- Yearly need: 50 million.
- Closes and seals a sample tube against 0.5 bar; stays shut at 100 °C. One thumb opens it (30 N at most) and shuts it (40 N).
- Datum: tube's rim plane and axis.
- Tube's mouth: 10.2 mm at the rim, 9.25 at 1.8 down, a 9.0 bead at 2.5 down, then a parallel 9.2 bore from 2.7 to 3.8 down.
- Tube's flange: 12.9 mm across, top edge chamfered 30° from the axis. Opposite the hinge its edge is 0.75 thick, with the underside sloping 40° down and inward.
- Rack face: 1.8 down.
- Continues into the tube through a folding web, 4.4 x 0.3 mm, bent about radius 9.56, 0.25 down; outer bend radius 0.75.
- Room: 13.5 mm wide, 11 mm from the axis opposite the hinge.
- Users write on it and pierce it with a needle.
- -80 to 121 °C, never opened frozen; ethanol, bleach.

This cap has to seal, lock and fold. Medical PP does all three, moulded open in the same shot as the tube.

A hollow plug, 0.6 mm in the wall, reaches 3.6 mm down. Its lip flares to 9.34 mm: 0.14 mm of squeeze in the 9.2 bore, and 0.17 mm a side to pass the bead. 

The nose reaches 9.2 mm from the axis as a thumb tab. Under it, a tooth catches the flange by 0.25 mm with 0.1 mm of play. Two 0.7 mm cheeks stop the finger curling under, so the whole nose bends. The hook ends 1.7 mm down, just clear of the rack. A window in the plate lets steel form the tooth without a slide.

The plate is 0.8 mm thick, flat for writing, and thinned to 0.45 mm inside the plug for a needle. Its edge wall lands on the rim as the stop. Two ribs stiffen the strap.

The model, in CadQuery:

```python
"""Cap. The origin is on the plug's axis, in the face that lands on the rim."""

import math
import cadquery as cq

body_d = 10.8
wall = 0.8
wall_draft = 0.5
flange_d = 12.9
root_r = 0.25  # inside corners
bead_d = 9.0  # 0.1 proud of the band: a thumb can't press a closed ring past more
plug_depth = 3.6
flare_z = -2.4  # just above the bead, which so bears on the lip's back
plug_wall = 0.6
plug_fillet = 0.5  # carries the thumb's pull on the tab into the plug
lip_h = 0.2  # so near the free end, the lip gives most easily
lip_round = 0.15
squeeze = 0.14  # of the lip in the band, on the diameter
cap_h = 1.8
plate_t = 0.8
edge_t = 0.8
edge_r = 0.3
rib_draft = 2  # on edge wall, plug and ribs
nose_x = 9.2
nose_r = 18.0
heel_x = 8.7
flank_angle = 22.5
corner_r = 1.0
slope_x = 5.4
slope_r = 10.0
spot_d = 5.3  # thin spot for a needle
spot_t = 0.45
hook_x = 8.7
hook_w = 3.6
hook_t = 0.7  # finger and cheeks
hook_depth = 1.7
hook_lean = 12
hook_r = 1.0
hook_draft = 4  # sides and window, where steel shuts on steel
cheek_x = 6.8
cheek_r = 0.9
window_r = 0.7
throat_r = 0.5
tooth_land = 0.1
lead_angle = 30  # of the tooth and the flange's chamfer, from the axis
catch = 0.25  # of the tooth under the ledge
catch_angle = 40
catch_play = 0.1  # lets the tooth click home whatever the moulding's scatter
ledge_t = 0.75
open_span = 21.0  # tube's axis to plug's axis as moulded
strap_w = 4.4
rib_t = 0.7
web_t = 0.3
loop_r = 0.75
loop_z = -0.25


def tan(degrees):
    return math.tan(math.radians(degrees))


body_r, flange_r, bead_r = body_d / 2, flange_d / 2, bead_d / 2
bore_r = body_r - wall
lip_r = bore_r + squeeze / 2
hollow_r = lip_r - plug_wall
ceiling = cap_h - plate_t
web_r = loop_r - web_t / 2
half_web = math.pi / 2 * web_r
loop_x = open_span / 2 - half_web
tooth_x = flange_r - catch
tooth_z = -ledge_t - catch * tan(catch_angle) - catch_play
throat_z = tooth_z + (cheek_x - tooth_x) * tan(catch_angle)


def section(points, *rounds):
    """A closed outline in the XZ plane, with rounds given as (corner, radius)."""
    wire = cq.Wire.makePolygon([cq.Vector(x, 0, z) for x, z in points], close=True)
    for (x, z), radius in rounds:
        corner = min(wire.Vertices(), key=lambda v: (v.Center() - cq.Vector(x, 0, z)).Length)
        wire = wire.fillet2D(radius, [corner])
    return cq.Workplane("XZ", obj=wire).toPending()


def web(side, folded):
    """The tube's (side -1) or the cap's (1) half of the hinge web, in section: a quarter turn, or flat as moulded."""
    if folded:
        return (
            cq.Sketch()
            .push([(loop_x, loop_z)])
            .circle(loop_r)
            .circle(loop_r - web_t, mode="s")
            .reset()
            .push([(loop_x + loop_r / 2, loop_z + side * loop_r / 2)])
            .rect(loop_r, loop_r, mode="i")
            .reset()
        )
    return cq.Sketch().push([(loop_x + half_web / 2, loop_z + side * web_r)]).rect(half_web, web_t).reset()


def cap_outline():
    """A rounded diamond about the flange's circle, square at the heel and arched at the nose."""
    half_w = flange_r / math.cos(math.radians(flank_angle))
    half_l = half_w / tan(flank_angle)
    outline = (
        cq.Sketch()
        .polygon([(-half_l, 0), (0, -half_w), (half_l, 0), (0, half_w), (-half_l, 0)])
        .vertices("<Y or >Y")
        .fillet(flange_r)
        .reset()
        .push([(heel_x + half_l / 2, 0)])
        .rect(half_l, flange_d, mode="s")
        .reset()
        .push([(nose_r - nose_x, 0)])
        .circle(nose_r, mode="i")
        .reset()
        .vertices("<X or >X")
        .fillet(corner_r)
        .reset()
    )
    return cq.Workplane("XY", obj=outline.wires().val()).toPending()


def above(level, web_z):
    """In section, what lies above a face of the cap's plate as it falls from level to the web."""
    return section(
        [(0, level), (slope_x, level), (loop_x, web_z), (loop_x, 2 * cap_h), (0, 2 * cap_h)],
        ((slope_x, level), slope_r),
    )


def hook_window(bottom):
    """The window over the tooth, down to bottom, through which the mould forms the inside of the hook."""
    length = hook_x - hook_t - tooth_x
    width = hook_w - 2 * hook_t
    return (
        cq.Workplane("XY", origin=(-tooth_x - length / 2, 0, bottom))
        .rect(length - 2 * window_r, width - 2 * window_r)
        .offset2D(window_r + (bottom - tooth_z) * tan(hook_draft))
        .extrude(cap_h - bottom, taper=-hook_draft)
    )


def plug_room():
    """The hollow of the plug, flared like its lip, and the piercing spot."""
    neck_r = bead_r - plug_wall
    top = (neck_r - (ceiling - flare_z) * tan(wall_draft), ceiling)
    spot_h = plate_t - spot_t
    return section(
        [(0, -plug_depth), (hollow_r, -plug_depth), (neck_r, flare_z), top, (spot_d / 2, ceiling),
         (spot_d / 2 - spot_h, ceiling + spot_h), (0, ceiling + spot_h)],
        (top, root_r),
    ).revolve(360, (0, 0, 0), (0, 1, 0))


folded = True

web_top = loop_z + loop_r
over_top = above(cap_h, web_top).extrude(flange_d, both=True)
over_ceiling = above(ceiling, web_top - web_t).extrude(flange_d, both=True)

# Plate, falling toward the hinge
cap = (
    cap_outline()
    .offset2D(-(cap_h - edge_r) * tan(rib_draft))
    .extrude(cap_h, taper=-rib_draft)
    .cut(over_top)
)
cap = (
    cap.edges()
    .filter(lambda e: e.BoundingBox().zmin > edge_r and abs(e.Center().y) > corner_r)
    .fillet(edge_r)
)

# Cored from below, which leaves the edge wall and two ribs beside the strap
spread = ceiling * tan(rib_draft)
ribs = (
    cq.Workplane("XY", origin=(heel_x, 0, ceiling))
    .rect(2 * (heel_x - slope_x + spread), strap_w + 2 * spread)
    .extrude(-ceiling, taper=rib_draft)
)
channel = (
    cq.Workplane("XY", origin=(heel_x, 0, 0))
    .rect(2 * heel_x, strap_w - 2 * rib_t)
    .extrude(ceiling, taper=rib_draft)
)
recess = (
    cap_outline()
    .offset2D(-edge_t)
    .extrude(ceiling, taper=rib_draft)
    .cut(ribs)
    .union(channel)
)
recess = recess.faces(">Z").edges().fillet(root_r).cut(over_ceiling)
cap = cap.cut(recess)

# Hinge strap
strap = (
    above(ceiling, web_top - web_t)
    .extrude(strap_w / 2, both=True)
    .cut(over_top)
    .union(cq.Workplane("XZ").placeSketch(web(1, folded)).extrude(strap_w / 2, both=True))
)
cap = cap.union(strap)

# Plug with its sealing lip
plug_root = bead_r + (ceiling - flare_z) * tan(rib_draft)
plug = section(
    [(0, -plug_depth), (lip_r, -plug_depth), (lip_r, lip_h - plug_depth), (bead_r, flare_z), (plug_root, ceiling),
     (0, ceiling)],
    ((lip_r, -plug_depth), lip_round),
).revolve(360, (0, 0, 0), (0, 1, 0))
cap = cap.union(plug)
root_point = cq.Vertex.makeVertex(0, plug_root, ceiling)
root_edge = min(cap.edges().vals(), key=lambda e: e.distance(root_point))
cap = cap.newObject([root_edge]).fillet(plug_fillet).cut(plug_room())

# Hook: a leaning finger between two cheeks, all blended into the plate
knee = (hook_depth * tan(hook_lean) - hook_x, -hook_depth)
chin = ((-hook_depth - throat_z) * tan(hook_draft) - cheek_x, -hook_depth)
root = ((ceiling - throat_z) * tan(hook_draft) - cheek_x, ceiling)
half_top = hook_w / 2 + (ceiling - tooth_z) * tan(hook_draft)
half_bottom = half_top - (ceiling + hook_depth) * tan(hook_draft)
hook_sides = (
    cq.Workplane("YZ")
    .polyline([(-half_bottom, -hook_depth), (half_bottom, -hook_depth), (half_top, ceiling), (-half_top, ceiling)])
    .close()
    .extrude(-nose_x)
)
hook = (
    section(
        [(-hook_x, ceiling), (-hook_x, 0), knee, chin, root, (-plug_root, ceiling), (-plug_root, cap_h - edge_r)],
        (knee, hook_r),
        (root, cheek_r),
    )
    .extrude(hook_w, both=True)
    .intersect(hook_sides)
)
pocket = hook_window(throat_z).faces("<Z").edges().fillet(throat_r)
cap = cap.union(hook).cut(pocket)

# Tooth, with its lead-in below and its sloped back above
lead_x = tooth_x + (hook_depth + tooth_z - tooth_land) * tan(lead_angle)
tooth = (
    section([chin, (-lead_x, -hook_depth), (-tooth_x, tooth_z - tooth_land), (-tooth_x, tooth_z), (-cheek_x, throat_z)])
    .extrude(hook_w, both=True)
    .intersect(hook_window(-hook_depth))
)
cap = cap.union(tooth)

result = cap
```
